Your part locks a thrust bearing in its housing and keeps gear oil out of the motor behind it. Measure from the bearing's rear face towards the motor.

The bearing's outer ring is 47 mm across and can be pressed on from 41 mm outwards. It sits in a 47 mm bore that continues to 17.5 mm and ends in a flat face inside an 88 mm recess. Four countersunk M4 screws come through that face on a 68 mm circle, and their tips reach 27.5 mm. The ring must have no float: thrust towards the motor peaks at 1.33 kN and reverses at every stroke.

The shaft is 30 mm, hardened for a 30 × 40 × 7 mm lip seal from 14 to 27 mm. The winding begins at 32.5 mm. The bore must be oil-tight too. Volume is 2,000 a year.

To have no float, the screws must pull on the bearing and not on the housing. The spigot is therefore 17.7 mm long in a bore 17.5 mm deep, and the flange stands 0.2 mm off its face when the ring is clamped.

The part is round apart from four holes, so it is turned from 6061 bar, then drilled and tapped. The flange is 78 mm across and 8 mm thick, which gives each M4 screw two diameters of thread for its 330 N share of the thrust. It ends at 25.7 mm, clear of the winding.

The lip seal sits in the flange, in a 40 mm bore 7.5 mm deep with a 0.8 mm lead-in. In front of it the bore narrows to 34 mm, which makes the seal's shoulder and clears the shaft by 2 mm all round. A 2 mm O-ring in the spigot closes the way round the outside.

The part in CadQuery (millimetres):

```python
"""Bearing retainer. Z points towards the motor, with the bearing's rear face at z = 73.5; the shield is the bearing's housing."""

import math
import cadquery as cq

SLIP = 0.03  # play of a spigot, on the diameter
RING_SINK, RING_GROOVE_W = 3.1, 2.7  # groove of a 2 mm O-ring, under the bore's diameter: squeezed 22%, filled 75%
B3005 = (25, 47, 16)
MOTOR_SEAL = (30, 40, 7)
FRONT_BEARING_X = 57.5
ABUTMENT_D = 41
SHIELD_FLOOR = 91
RETAINER_D, RETAINER_T, RETAINER_GAP, RETAINER_BORE, RETAINER_RING_X, RETAINER_CIRCLE = 78, 8, 0.2, 34, 85, 68


def polar(radius, degrees):
    return radius * math.cos(math.radians(degrees)), radius * math.sin(math.radians(degrees))


def circle_of(diameter, count, start=0):
    return [polar(diameter / 2, start + 360 * k / count) for k in range(count)]


def broken(corners):
    """Corners (diameter, z) or (diameter, z, chamfer) of a turned outline, as plain points (diameter, z)."""
    points = []
    for k, (d, z, *cut) in enumerate(corners):
        for other in (corners[k - 1], corners[(k + 1) % len(corners)]) if cut else ():
            part = cut[0] / math.hypot((other[0] - d) / 2, other[1] - z)
            points.append((d + (other[0] - d) * part, z + (other[1] - z) * part))
        points += [] if cut else [(d, z)]
    return points


def half_section(corners):
    """The sketch to revolve about Z, with chamfered corners."""
    return cq.Workplane("XZ").polyline([(d / 2, z) for d, z in broken(corners)]).close()


def ring_groove(bore, middle):
    """The section of an O-ring's groove in a spigot that goes into this bore."""
    start, end = middle - RING_GROOVE_W / 2, middle + RING_GROOVE_W / 2
    return half_section([(bore - RING_SINK, start), (bore + 1, start), (bore + 1, end), (bore - RING_SINK, end)])


LEAD_IN = 0.8
FRONT_BEARING_END = FRONT_BEARING_X + B3005[2]
RETAINER_SCREWS = circle_of(RETAINER_CIRCLE, 4)
RETAINER_X = SHIELD_FLOOR + RETAINER_GAP  # the flange stands off the shield, so that its screws clamp the bearing's outer ring
RETAINER_END = RETAINER_X + RETAINER_T
MOTOR_SEAL_X = RETAINER_END - MOTOR_SEAL[2] - 0.5
RETAINER_OUTSIDE = [(B3005[1] - SLIP, FRONT_BEARING_END, 0.5), (B3005[1] - SLIP, RETAINER_X), (RETAINER_D, RETAINER_X, 0.4), (RETAINER_D, RETAINER_END, 0.4)]
RETAINER_INSIDE = [(MOTOR_SEAL[1], RETAINER_END, LEAD_IN), (MOTOR_SEAL[1], MOTOR_SEAL_X), (RETAINER_BORE, MOTOR_SEAL_X), (RETAINER_BORE, FRONT_BEARING_END + 4), (ABUTMENT_D, FRONT_BEARING_END)]

screw_holes = (
    cq.Workplane("XY", origin=(0, 0, RETAINER_X))
    .pushPoints(RETAINER_SCREWS)
    .circle(2)
    .extrude(RETAINER_T)
)

# clamps the thrust bearing and carries the motor's oil seal
retainer = (
    half_section(RETAINER_OUTSIDE + RETAINER_INSIDE)
    .revolve(360, (0, 0, 0), (0, 1, 0))
    .cut(ring_groove(B3005[1], RETAINER_RING_X).revolve(360, (0, 0, 0), (0, 1, 0)))
    .cut(screw_holes)
)

result = retainer
```
